Design one half of the last segment of a toy robotic finger, the half that anchors the strap which curls the finger. From the joint's axis, with x toward the tip, y toward the finger's back and z outward from the middle plane, the strap (5 × 0.75 mm) arrives along y −3 and ends in a window 6.6 mm long and 2.8 mm wide whose far edge is at x 26.8; it pulls with up to 19 N and pushes back with up to 5 N. The previous segment's neck, 12 mm thick, 6.5 mm in radius and bored 4.8 mm, turns between the halves from straight to 60°. The other half has a 2.4 mm socket at (16.5, 0), a barb at the nose (x 36, y 0.2), and at the joint a 1.5 mm floor, starting at z −6.3, through which a 2.2 × 6.5 screw comes. A foam pad 15 × 13 mm covers the palm face around x 26. Yearly need: 300,000, for indoor play.

The strap's anchor decides this shell. A tooth 6.2 mm long and 2.6 mm wide stands up from the palm wall through the strap's window, so the strap is simply laid over it. The pull bears on 2.6 × 0.75 mm: 19 / 1.95 = 9.7 MPa, which ABS carries.

One edge of the strap lies behind the tooth, where the mould's two halves can't reach. A slide forms that room through the palm face, and the foam pad hides the opening.

A 4.5 mm post crosses the joint to the other half's floor and is bored for the screw. The fork leaves 0.3 mm beside the neck. A 2.8 mm post at x 7.2 guides the strap, with a rib into the wall behind it, and another rib stops the joint when straight.

One screw sits at the joint, so the nose needs its own hold: a small loop springs over the barb there. A pin at (16.5, 0) locates the halves.

The part in CadQuery (millimetres):

```python
"""Fingertip post shell."""

import math
import cadquery as cq

WALL, DRAFT = 1.6, 1
PLAY = 0.3  # beside the neck, on each side
TIGHT = 0.05
DOWEL_D, DOWEL_L, DOWEL_BOSS = 2.4, 3, 4.5  # locate two half shells
SCREW_L = 6.5
PILOT_D = 1.7
PIVOT_D, CUP_D = 4.5, 8.6
SMALL_LATCH = (1.6, 1.7)
TIP_L = 36
FINGER_HALF, KNUCKLE_HALF, NECK_HALF, NECK_R = 12, 13.5, 6, 6.5
FORK = NECK_HALF + PLAY
STRAP_T = 0.75
STRAP_Y = -3
HEAD_WINDOW = (6.6, 2.8)
GUIDE_D = 2.8
TIP_GUIDE = 7.2
ANCHOR_X = 26.8


def rect(x0, x1, y0, y1, r=0):
    return [(x0, y0, r), (x1, y0, r), (x1, y1, r), (x0, y1, r)]


def corners(points):
    """Each corner with the directions that lead into it and out of it, and its radius."""
    spots = [cq.Vector(*p[:2]) for p in points]
    for k, (spot, p) in enumerate(zip(spots, points)):
        into = (spot - spots[k - 1]).normalized()
        out = (spots[(k + 1) % len(spots)] - spot).normalized()
        yield spot, into, out, p[2] if len(p) > 2 else 0


def leftward(points, by):
    moved = []
    for spot, a, b, r in corners(points):
        shift = cq.Vector(-a.y - b.y, a.x + b.x) * (by / (1 + a.dot(b)))
        radius = max(r - by * math.copysign(1, a.cross(b).z), 0.1) if r else 0
        moved.append((spot.x + shift.x, spot.y + shift.y, radius))
    return moved


def inset(points, by):
    area = sum(p[0] * q[1] - q[0] * p[1] for p, q in zip(points, points[1:] + points[:1]))
    return leftward(points, by if area > 0 else -by)


def sides(points, z):
    """The lines and arcs of an outline at height z."""
    turns, up = [], cq.Vector(0, 0, z)
    for spot, a, b, r in corners(points):
        half = a.getAngle(b) / 2
        reach = r * math.tan(half)
        middle = spot + (b - a).normalized() * (r / math.cos(half) - r) + up if r else None
        turns.append((spot - a * reach + up, middle, spot + b * reach + up))
    edges = []
    for (start, middle, end), following in zip(turns, turns[1:] + turns[:1]):
        if middle is not None:
            edges.append(cq.Edge.makeThreePointArc(start, middle, end))
        edges.append(cq.Edge.makeLine(end, following[0]))
    return edges


def lofted(levels):
    """A solid through outlines at several heights [(z, outline), ...], with straight flanks."""
    rings = [sides(points, z) for z, points in levels]
    faces = [cq.Face.makeFromWires(cq.Wire.assembleEdges(ring)) for ring in (rings[0], rings[-1])]
    for low, high in zip(rings, rings[1:]):
        for a, b in zip(low, high):
            flat = a.geomType() == "LINE" and a.tangentAt(0).cross(b.tangentAt(0)).Length < 1e-9
            if flat:
                flank = [a.startPoint(), a.endPoint(), b.endPoint(), b.startPoint()]
                faces.append(cq.Face.makeFromWires(cq.Wire.makePolygon(flank, close=True)))
            else:
                faces.append(cq.Face.makeRuledSurface(a, b))
    return cq.Solid.makeSolid(cq.Shell.makeShell(faces))


def lean(height, draft=DRAFT):
    return abs(height) * math.tan(math.radians(draft))


def pad(points, z0, z1, draft=DRAFT):
    """An outline drawn from z0 to z1, narrowing by its draft."""
    return lofted([(z0, points), (z1, inset(points, lean(z1 - z0, draft)))])


def post(at, d, z0, z1, draft=DRAFT):
    """A round post or hole from z0 to z1."""
    high = abs(z1 - z0)
    return cq.Solid.makeCone(
        d / 2, d / 2 - lean(high, draft), high, cq.Vector(*at, z0), cq.Vector(0, 0, math.copysign(1, z1 - z0))
    )


def room(levels, wall=WALL):
    """The hollow of a half shell that is open at its first level."""
    (z0, rim), *flanks, (z1, face) = levels
    return lofted([
        (z0, inset(rim, wall)),
        *((z - 0.3 * wall, inset(p, wall)) for z, p in flanks),
        (z1 - wall, inset(face, 0.55 * wall)),
    ])


def pressed_pin(at, d, root, end):
    """A pin for a hole of d, pointing down, with a lead-in."""
    r = (d + TIGHT) / 2
    return (
        cq.Workplane("XZ")
        .polyline([(0, root), (r, root), (r, end + 0.4), (r - 0.4, end), (0, end)])
        .close()
        .revolve(360, (0, 0), (0, 1))
        .translate((*at, 0))
    )


ROOF = FINGER_HALF - WALL


def guide_at(x, run):
    """The middle of a post that the strap runs on."""
    return x, run - (STRAP_T + GUIDE_D) / 2


def guide_rib(at, levels):
    """Leads the strap's pull from a guide into the wall."""
    return pad(rect(at[0] - 0.65, at[0] + 0.65, -11, at[1]), ROOF + 0.3, 0.2, 0.6).intersect(room(levels, 0.8))


TIP_RIM = [(-9.3, -9.5, 9), (9, -9.5, 20), (TIP_L, -4, 2.5), (TIP_L, 4.5, 3), (21, 10, 25), (-9.3, 9.5, 9)]
TIP_LEVELS = [(0, TIP_RIM), (4, inset(TIP_RIM, 0.1)),
              (8.5, [(-8.6, -8.9, 8.4), (9, -8.9, 18), (TIP_L - 2.5, -4.1, 2.5), (TIP_L - 2.5, 3.2, 2.5), (20, 8.5, 20), (-8.6, 8.3, 8)]),
              (FINGER_HALF, [(-6.5, -6.3, 6), (8, -6.3, 10), (26, -3.2, 2), (26, 1.5, 2), (15, 5.5, 10), (-6.5, 6, 5.8)])]
TIP_DOWEL, TIP_LATCH = (16.5, 0), cq.Vector(TIP_L, 0.2, 0)
ANCHOR, ANCHOR_HALF = rect(ANCHOR_X - HEAD_WINDOW[0] + 0.2, ANCHOR_X, -9, STRAP_Y + 1.3), HEAD_WINDOW[1] / 2 - 0.1


def anchor_window(reach=12):
    """Leaves room behind the tooth that anchors the strap; the grip pad covers it"""
    window = pad(rect(ANCHOR[0][0] - 0.1, ANCHOR_X + 0.1, ANCHOR_HALF, 5), -ANCHOR[2][1] - 0.1, reach, -0.5)
    return window.rotate(cq.Vector(0, 0, 0), cq.Vector(1, 0, 0), 90)


shell = (
    cq.Workplane(obj=lofted(TIP_LEVELS))
    .union(post((0, 0), 14, 9, KNUCKLE_HALF, 4))
    .cut(post((0, 0), 10.6, KNUCKLE_HALF + 0.1, KNUCKLE_HALF - 0.7, 20))
    .cut(room(TIP_LEVELS))
    .cut(pad([(-13, -13), (0.08, -13), (5.22, -4), (5.2, 13), (-13, 13)], 0, FORK))
)
shell = shell.union(pad(rect(NECK_R - 0.08, NECK_R + 1.55, 1.5, 5), ROOF + 0.3, 0, 0.6))  # stops the tip when straight

strap_guide = guide_at(TIP_GUIDE, STRAP_Y)
shell = shell.union(post(strap_guide, GUIDE_D, ROOF + 0.3, 0, 0.6)).union(guide_rib(strap_guide, TIP_LEVELS))

tooth_room = inset(TIP_RIM, WALL + 0.15)
tooth = pad(inset(ANCHOR, 0.1), 0, -ANCHOR_HALF, 0).intersect(
    lofted([(-ANCHOR_HALF, tooth_room), (ANCHOR_HALF, tooth_room)])
)
shell = (
    shell.union(pad(ANCHOR, ROOF + 0.3, 0, 0.5).intersect(room(TIP_LEVELS, 0.8)))
    .union(tooth)
    .cut(anchor_window())
)

# A boss down to the parting, with a pin
shell = (
    shell.union(post(TIP_DOWEL, DOWEL_BOSS - 1, ROOF + 0.3, 0, 0.5))
    .union(pressed_pin(TIP_DOWEL, DOWEL_D, 0, -DOWEL_L))
)

# The pivot in a finger's fork: the post and a thrust ring
shell = (
    shell.union(post((0, 0), CUP_D + 0.6, ROOF + 0.3, FORK))
    .cut(post((0, 0), CUP_D - 1.6, FORK, ROOF))
    .union(post((0, 0), PIVOT_D, ROOF + 0.3, -FORK, 0.5))
    .cut(post((0, 0), PILOT_D + 0.08, -FORK, -FORK + SCREW_L + 2, 0.5))
)

# Where two halves meet: a U-shaped loop on one that springs over a barb on the other
half, reach = SMALL_LATCH
shell = (
    shell.union(pad(rect(-0.8, 1.2, -half - 1.5, half + 1.5), 0, 2.8, 0.6).translate(TIP_LATCH))
    .union(pad(rect(0.05, 1.2, -half - 1.5, half + 1.5), 0, -reach - 1.3, 0.6).translate(TIP_LATCH))
    .cut(pad(rect(-0.05, 2, -half - 0.1, half + 0.1), 4, -reach, 0.6).translate(TIP_LATCH))
)

result = shell
```
